- A battery vehicle backs onto a dock, and a sprung pin presses on this contact. It passes 30 A at 48 V.
- Datum: front face of the insulating block that holds it.
- The block is 25 mm thick, with an 8.2 mm bore straight through.
- A second contact of opposite polarity sits 36 mm away, centre to centre. Keep at least 10 mm of air between them.
- The pin may land up to 8 mm off centre.
- In front, stay within 15 mm, behind the vehicle's cover. Behind the front face there is 60 mm of room.
- A crimped cable lug, 1.2 mm thick with an 8.4 mm hole, connects at the back. Its clamping must not rely on the plastic.
- Damp, dusty air; several dockings a day.
- 400 a year.

A pin that lands 8 mm off centre needs a broad target, and the neighbour limits it. A 24 mm head covers the error and leaves 12 mm of air to the next one. It is 6 mm thick, with a 1 mm chamfer.

The shank is plain 8 mm through most of the block and then M8. The thread runs out in a relief between 19 and 22 mm, still inside the bore, so a nut can close against the block's back. At 42 mm the shank holds two 6.8 mm nuts with the lug between them (25 + 6.8 + 1.2 + 6.8 = 39.8 mm). The lug is squeezed metal to metal, even if the plastic creeps.

The relief is the thinnest section: 6.2 mm across, 30 mm², so 1 A/mm². C360 brass turns quickly from bar and conducts well enough. Nickel plating keeps the face from tarnishing.

CAD program (build123d, mm):

```python
"""Charging contact."""

import math
from functools import cache
from build123d import *

LEAD_IN = 0.5  # chamfer where no size is given; both on this part are 1
CONTACT_HEAD = (24, 6)
CONTACT_L = 42


def turned(profile):
    """A solid of revolution about z from (diameter, z) corners."""
    with BuildPart() as body:
        with BuildSketch(Plane.XZ):
            Polygon(*[(d / 2, z) for d, z in profile], align=None)
        revolve(axis=Axis.Z)
    return body.part


def chamfered(profile, size=LEAD_IN):
    """A turned profile whose corners that carry a third number, 1, are broken by size."""
    corners = []
    for before, (d, z, *broken), after in zip([profile[-1], *profile], profile, [*profile[1:], profile[0]]):
        for other in (before, after) if broken else ():
            way = Vector((other[0] - d) / 2, other[1] - z).normalized() * size
            corners.append((d + 2 * way.X, z + way.Y))
        corners += [] if broken else [(d, z)]
    return corners


CONTACT_PROFILE = chamfered([(0, CONTACT_HEAD[1]), (*CONTACT_HEAD, 1), (CONTACT_HEAD[0], 0), (8, 0), (8, -CONTACT_L, 1), (0, -CONTACT_L)], 1)
CONTACT_RELIEF = (6.2, -22, -19)


@cache
def make_charging_contact():
    with BuildPart() as contact:
        add(turned(CONTACT_PROFILE))
        add(groove(8, *CONTACT_RELIEF), mode=Mode.SUBTRACT)  # the M8 thread runs out here
    return contact.part


def groove(d, floor, z0, z1):
    """The ring that a groove takes out of the diameter d."""
    rim = d + math.copysign(1, d - floor)
    return turned([(rim, z0), (floor, z0), (floor, z1), (rim, z1)])


result = make_charging_contact()
```
